A motor's fan cowl has a slot through which the brake's hand lever sticks out. Most of the slot is needed only for assembly, and should be shut so that cooling air stays in and fingers stay out.

The cowl is 1 mm steel sheet, bent to an inside radius of 70.2 mm. The slot is 9.2 mm wide, runs along the cowl from its open rim and is 70 mm long. The lever, 8 mm wide, stands in it from 58.9 mm behind the rim and swings only further back. Taking up brake wear shifts it forward by up to 1.9 mm in all.

The part goes on by hand before the cowl's screws, must stay put under vibration and must come off again. Dust, splashes and some warmth. 10,000 a year.

The slot has two bare edges of sheet, so the strip can hold itself on them with no other fastening. An H section does that, and being the same all along it can be cut from rubber profile without a mould for each piece.

The waist is 9.2 mm wide and fills the slot. Lips reach 2 mm over the sheet on both sides, 13.2 mm across in all. The grooves between them are 0.9 mm wide for sheet of 1 mm, so the rubber nips it. They slope by 0.2 mm from waist to edge, because the cowl's curve drops by about that much there.

I cut it to 58 mm, which ends 0.9 mm ahead of the resting lever on a new brake. Wear adjustment can bring the lever up to 1.9 mm further forward, which is 1 mm into the strip, so the fitter then trims 2 mm off with a knife and leaves 1 mm free. NBR stands the oil mist and warmth round a gear motor.

The model, in OpenSCAD:

```openscad
// Slot strip.

$fn = 96;

lug_r = 70;
cowl_r = lug_r + 0.2;
cowl_t = 1;
lever_slot = [9.2, 70];
strip_l = 58;  // a strip shuts the slot ahead of the lever; the 7 behind it are 20 from the blades

// An H that grips both edges of the cowl's slot.
module strip_section() {
    x = lever_slot[0] / 2;
    inner = cowl_r;
    outer = cowl_r + cowl_t;
    side = [
        [x + 2, inner - 1.3],
        [x + 2, inner - 0.3],
        [x, inner - 0.1],
        [x, outer - 0.2],
        [x + 2, outer - 0.4],
        [x + 2, outer + 0.8]
    ];
    polygon(concat(side, [for (i = [len(side) - 1 : -1 : 0]) [-side[i][0], side[i][1]]]));
}

linear_extrude(height = strip_l)
    strip_section();
```
